The front of a surveying instrument's control panel, used in rain and with gloves. It frames a touch screen and a rubber key mat, and carries the board behind them.

Positions are from the middle of the front face, in mm.
- Rear housing: 167 × 85, rim 12.3 behind the front, with a gasket squeezed to 1.3 before it; four screws from the front at ±77.5, ±36.5, set in sealant
- Screen: case 77 × 64 × 3.8, centred at −33.5, −1.5; visible area 70 × 53; glued to the bezel
- Keys: 23 of 9.6 × 6.4, spaced 12.7 × 9.6, the first at 22, 26.5 (four rows of five, then three at the right); one 12 square at 66.5, −26; one round, 19, at 41, −26.5
- Sensors: two holes of 2, at 22 and 34.7, −11.9, over the mat
- Key mat: 2.8 thick, lying on the board, must seal
- Board: front face 6.5 behind the front, seven fixing points
- 2,000 a year; tool opens front to back

Everything is mounted from behind, so the bezel is a shallow tray, open at the back: 167 × 85 × 11 mm, with 2 mm walls and 2 degrees of draft outside. PC-ABS takes knocks and moulds the many openings in one shot.

The screen opening is 71.5 × 54 mm with a bevelled edge, slightly more than the visible area. A low fence behind it, clear of the case on each side by 0.14 mm at its rim and 0.1 mm at its root, locates the screen. The glue must run unbroken round the opening, since nothing else seals there.

Key openings are 0.25 mm larger all round than the keys. Water will pass there, so a continuous rib follows the mat's edge and presses 0.5 mm into it against the board. Along the right edge the board can't take that alone: the last board screws stand at x = 47 and 54.5, and the 1.6 mm board runs on to 80 with nothing behind it. At only 0.4 N per mm of rib, the 58 mm there push with 23 N, and the board's end gives 1 mm for about 31 N, so without backing it bends away until some 0.2 mm of the squeeze is left. The rear housing's designer is therefore asked for a rib that backs the board there: 1.2 mm thick, at x = 76.5 from y = −25 to 30, ending 8.1 mm behind the front; the board's designer is asked to keep components out of its way. The housing doesn't have this rib yet, and the bezel isn't to be made before it does. The bezel's wall and bosses clear that rib by over 3 mm. The seal then presses only 2.7 mm outside it, where the board bends by less than 0.01 mm. Even if housing and bezel bow apart by 0.2 mm between their screws, 0.5 − 0.2 = 0.3 mm of squeeze stays.

Seven bosses end at the board's height and take tapping screws. The four housing screws sink into wells 2.5 mm deep.

All ribs, bosses and openings run front to back, so a two-plate mould suffices.

CAD program (FreeCAD, mm):

```python
"""Bezel."""

import math
import FreeCAD as App
import Part
from FreeCAD import Vector

WALL = 2  # moulded covers
DRAFT = 1  # degrees
CLEAR = {2: 2.4, 2.2: 2.5, 2.5: 2.9, 3: 3.4, 4: 4.5}  # clearance holes
PILOT = 1.75  # for tapping screws of 2.2
DISPLAY_W = 167
DISPLAY_H = 85
BEZEL_T = 11
DISPLAY_SCREWS = [(x, y) for x in (-77.5, 77.5) for y in (-36.5, 36.5)]
SCREEN_AT, SCREEN = (-33.5, -1.5), (71.5, 54)
SCREEN_CASE = (77, 64)
KEY, KEY_STEP, KEY_FIRST = (9.6, 6.4), (12.7, 9.6), (22, 26.5)
KEYS = [(KEY_FIRST[0] + KEY_STEP[0] * c, KEY_FIRST[1] - KEY_STEP[1] * r) for r in range(5) for c in range(5) if r < 4 or c > 1]
CURSOR, CURSOR_D, ENTER, ENTER_W = (41, -26.5), 19, (66.5, -26), 12
SENSOR_HOLES = [(KEY_FIRST[0] + KEY_STEP[0] * c, KEY_FIRST[1] - KEY_STEP[1] * 4) for c in range(2)]
MAIN_BOARD_Z = -6.5
MAIN_BOLTS = [(-66, 35), (-66, -36.5), (10.5, 34), (10.5, 0), (20, -30), (47, 35.5), (54.5, -36)]
UP = Vector(0, 0, 1)


def slope(length, degrees=DRAFT):
    return abs(length) * math.tan(math.radians(degrees))


def oblong(width, height, radius, at=(0, 0)):
    return [(at[0] + a * width / 2, at[1] + b * height / 2, radius) for a, b in ((-1, -1), (1, -1), (1, 1), (-1, 1))]


def outline(corners, z, inset=0.0):
    """A closed wire at height z through corners (u, v, radius), anticlockwise, moved inward by inset."""
    points, ends = [Vector(u, v, z) for u, v, _ in corners], []
    for k, point in enumerate(points):
        come, go = (point - points[k - 1]).normalize(), (points[(k + 1) % len(points)] - point).normalize()
        turn = math.atan2(come.cross(go).z, come.dot(go))
        inward, side = UP.cross(come + go).normalize(), math.copysign(1, turn)
        corner = point + inward * (inset / math.cos(turn / 2))
        radius = max(corners[k][2] - side * inset, 0.3)
        reach = radius * math.tan(abs(turn) / 2)
        ends.append((corner - come * reach, corner + inward * (side * radius * (1 / math.cos(turn / 2) - 1)), corner + go * reach))
    edges = []
    for k, (start, middle, end) in enumerate(ends):
        edges.append(Part.Arc(start, middle, end).toShape())
        edges.append(Part.LineSegment(end, ends[(k + 1) % len(ends)][0]).toShape())
    return Part.Wire(edges)


def drafted(corners, start, end, inset=0.0, draft=DRAFT):
    """A solid over an outline, from height start to height end; it narrows by the draft."""
    top_inset = inset + math.copysign(slope(end - start, abs(draft)), draft)
    return Part.makeLoft([outline(corners, start, inset), outline(corners, end, top_inset)], True, True)


def straight(corners, start, end, inset=0.0):
    return Part.Face(outline(corners, start, inset)).extrude(UP * (end - start))


def peg(at, start, end, d, draft=0.0):
    """A round pin of diameter d at height start; it narrows by the draft toward end."""
    base, direction = Vector(at[0], at[1], start), UP * (end - start)
    if not draft:
        return Part.makeCylinder(d / 2, abs(end - start), base, direction)
    return Part.makeCone(d / 2, d / 2 - math.copysign(slope(end - start, abs(draft)), draft), abs(end - start), base, direction)


def softened(solid, radius, above):
    """The solid with those edges rounded that lie wholly above a height."""
    return solid.makeFillet(radius, [e for e in solid.Edges if e.BoundBox.ZMin > above])


def well(at, floor, d=5.4):
    """The room for a screw's head, above its floor."""
    return peg(at, floor, floor + 30, d, -DRAFT)


def post(at, foot, d, top=110):
    """A boss that hangs from a cover's roof down to foot; its seam faces outward."""
    return peg(at, foot, top, d, -0.6).rotated(Vector(at[0], at[1], 0), UP, math.degrees(math.atan2(at[1], at[0])))


def bezel_skin(inset=0.0):
    return softened(drafted(oblong(DISPLAY_W, DISPLAY_H, 7), -BEZEL_T - bool(inset), -inset, inset, 2), 3 - inset, -BEZEL_T + 1)


def key_shapes(start, end, grow):
    shapes = [oblong(*KEY, 2, at) for at in KEYS] + [oblong(ENTER_W, ENTER_W, 2.5, ENTER)]
    return [straight(shape, start, end, -grow) for shape in shapes] + [peg(CURSOR, start, end, CURSOR_D + 2 * grow)]


DISPLAY_SCREW_FLOOR = -2.5
MAT_T = 2.8
MAT_SQUEEZE = 0.5
MAT = [(28, -32, 4), (34, -39, 4), (48, -39, 3), (52, -33, 2), (57, -33, 2), (59, -35, 2), (72, -35, 3), (80, -26, 3), (80, 32.3, 3), (14, 32.3, 3), (14, -18, 3), (28, -18, 2)]

fence = drafted(oblong(SCREEN_CASE[0] + 2.6, SCREEN_CASE[1] + 2.6, 1.5, SCREEN_AT), -WALL - 2.5, -1, 0, -DRAFT).cut(
    drafted(oblong(SCREEN_CASE[0] + 0.3, SCREEN_CASE[1] + 0.3, 0.4, SCREEN_AT), -WALL - 3, 0, 0, DRAFT))
ribs = [drafted(oblong(60, 1.1, 0.4, (KEY_FIRST[0] + 2 * KEY_STEP[0], KEY_FIRST[1] - (r + 0.5) * KEY_STEP[1])), MAIN_BOARD_Z + MAT_T, -1, 0, -DRAFT) for r in (0, 3)]
ribs.append(drafted(oblong(1.1, 11, 0.4, (ENTER[0] - 10, ENTER[1])), MAIN_BOARD_Z + MAT_T, -1, 0, -DRAFT))
ribs.append(drafted(MAT, MAIN_BOARD_Z + MAT_T - MAT_SQUEEZE, -1, 0.3, -DRAFT).cut(drafted(MAT, MAIN_BOARD_Z, 0, 1.3, DRAFT)))  # seals on the mat

posts = [post(at, -BEZEL_T, 5.6, 0) for at in DISPLAY_SCREWS]
posts += [post(at, DISPLAY_SCREW_FLOOR - WALL, 7.6, 0) for at in DISPLAY_SCREWS]
posts += [post(at, MAIN_BOARD_Z, 4.6, 0) for at in MAIN_BOLTS]

bezel = bezel_skin().cut(bezel_skin(WALL).cut([fence] + ribs + posts))
bezel = bezel.cut([well(at, DISPLAY_SCREW_FLOOR, 4.6) for at in DISPLAY_SCREWS] + [peg(at, 0, -BEZEL_T - 1, CLEAR[2.2] + 0.25, 0.6) for at in DISPLAY_SCREWS])
bezel = bezel.cut([peg(at, -BEZEL_T, -1.2, PILOT) for at in MAIN_BOLTS])
bezel = bezel.cut([straight(oblong(*SCREEN, 0.8, SCREEN_AT), -3, 1), drafted(oblong(*SCREEN, 0.8, SCREEN_AT), -0.9, 0.1, -0.1, -65)])
bezel = bezel.cut(key_shapes(-WALL - 0.5, 0.5, 0.25) + [peg(at, -3, 1, 2) for at in SENSOR_HOLES])
bezel = bezel.cut(drafted(oblong(35, 1.2, 0.5, (26.5, -16.2)), -0.4, 0.1, 0, -20))  # the step under the keys

result = bezel.removeSplitter()
Part.show(result)
```
